Three joints in a palletizing robot's arm use the same shaft, 300 a year. At each one a hub turns between the two cheeks of a fork.

Datum: the middle of the fork, along the axis. The cheeks reach from 50 to 69 mm on each side and are bored 50 mm. Round the bore, the cheek on the minus side has four M6 threads on a 68 mm circle. The hub holds two 40 mm taper roller bearings, whose inner rings lie from 21 to 40 mm each side with a spacer between. A seal with a 50 mm lip runs from 41 to 48 mm on each side.

On the plus side a separate cap fits over the shaft's end with a 40 mm bore, 64 mm out at its deepest. One M12 screw through the cap must pull both inner rings tight against the shaft. The shaft goes in from the minus side and must not turn in the fork. In an overrun the joint carries about 40 kN across the axis.

Half of the 40 kN passes from each bearing, 30.5 mm out, to a cheek, 59.5 mm out. That bends the shaft with 20 kN x 29 mm = 580 N m. In a 40 mm journal this is 92 MPa, comfortable for heat-treated 42CrMo4, which also gives a hard surface to grind.

The shaft is turned in three steps that grow towards the minus side, so it slides in from there. The journal is 39.99 mm, from -40 to +62. The 49.97 mm sleeve fills the minus cheek, carries the seal's lip, and its end is the shoulder for the first inner ring. That end must also open the seal's lip as the shaft goes in. A 0.6 mm chamfer, as on the other edges, would start at 48.8 mm, where a 50 mm seal wants about 46.5 mm, and could cut or fold the lip. So the end tapers from 46.5 mm over a length of 3 mm, at 30° to the axis, which leaves the inner ring a shoulder 3.3 mm high. The lip touches the sleeve from 45 mm out, clear of the taper, which ends at 43 mm. The 84 mm flange, 8 mm thick, lies outside the cheek. Four countersunk M6 screws there stop the shaft from turning.

The journal ends 2 mm short of the cap's bottom, so the M12 screw clamps the bearings and not the shaft's end. Its thread is 28 mm deep. Journal and sleeve are ground. In a sharp inner corner the wheel could not run out, and the metal it left would hold inner ring and flange off their seats. So each has a groove beside its shoulder, 2.5 mm wide and 0.5 mm deep with 0.4 mm radii, and inner ring and flange seat flat. The journal's groove leaves 39 mm, which the overrun bends with 20 kN x 22 mm = 440 N m, or 76 MPa.

The part in CadQuery (millimetres):

```python
"""Pivot shaft."""

import cadquery as cq

T19 = 19.05
PITCH = {3: 0.5, 4: 0.7, 5: 0.8, 6: 1, 8: 1.25, 10: 1.5, 12: 1.75, 16: 2, 20: 2.5}
CLEAR = {3: 3.4, 4: 4.5, 5: 5.5, 6: 6.6, 8: 9, 10: 11, 12: 13.5, 16: 17.5, 20: 22}
LEAD_IN = 0.6
SLIP = 0.03  # comes off a shaft that is pushed into its bore by hand

JOURNAL = 40
SLEEVE = 50
BEARING_W = 19
HUB_SEAT = 21
FORK = 50  # half the gap between a fork's cheeks
FORK_OUT, PIVOT_FLANGE_D, PIVOT_OUT = FORK + T19, 84, 77
PIVOT_BOLTS = (68 / 2, 45, 360, 4)  # radius, first angle, full circle, count
CONE_FACE = HUB_SEAT + BEARING_W
SHAFT_END = 62
LIP_LEAD, LIP_TIP = 3, 46.5  # the sleeve's end tapers over this length to this diameter, to open the seal's lip
RELIEF_W, RELIEF, RELIEF_R = 2.5, 0.5, 0.4  # width, depth and corners of the grooves in which the grinding wheel runs out


def tapped(part, d, depth):
    """Blind thread in the middle of the top face, drilled three pitches deeper."""
    return part.faces(">Z").workplane().cboreHole(d - PITCH[d], d, depth, depth + 3 * PITCH[d])


def pivot_shaft():
    """Its flange is screwed to one cheek."""
    journal, sleeve = JOURNAL - 0.01, SLEEVE - SLIP
    reliefs = [journal - 2 * RELIEF, sleeve - 2 * RELIEF]
    profile = [
        (0, -PIVOT_OUT),
        (PIVOT_FLANGE_D / 2, -PIVOT_OUT),
        (PIVOT_FLANGE_D / 2, -FORK_OUT),
        (reliefs[1] / 2, -FORK_OUT),
        (reliefs[1] / 2, RELIEF_W - FORK_OUT),
        (sleeve / 2, RELIEF_W - FORK_OUT),
        (sleeve / 2, -CONE_FACE - LIP_LEAD),
        (LIP_TIP / 2, -CONE_FACE),
        (reliefs[0] / 2, -CONE_FACE),
        (reliefs[0] / 2, RELIEF_W - CONE_FACE),
        (journal / 2, RELIEF_W - CONE_FACE),
        (journal / 2, SHAFT_END),
        (0, SHAFT_END),
    ]
    part = cq.Workplane("XZ").polyline(profile).close().revolve(360, (0, 0, 0), (0, 1, 0))
    part = (
        part.edges("%CIRCLE")
        .filter(lambda e: any(abs(2 * e.radius() - d) < 0.01 for d in reliefs))
        .fillet(RELIEF_R)
    )
    part = part.faces(">Z or <Z").edges().chamfer(LEAD_IN)
    part = tapped(part, 12, 28)
    return (
        part.faces("<Z")
        .workplane(origin=(0, 0, -PIVOT_OUT))
        .polarArray(*PIVOT_BOLTS)
        .cskHole(CLEAR[6], 2 * 6.72, 90, PIVOT_OUT - FORK_OUT)
    )


result = pivot_shaft()
```
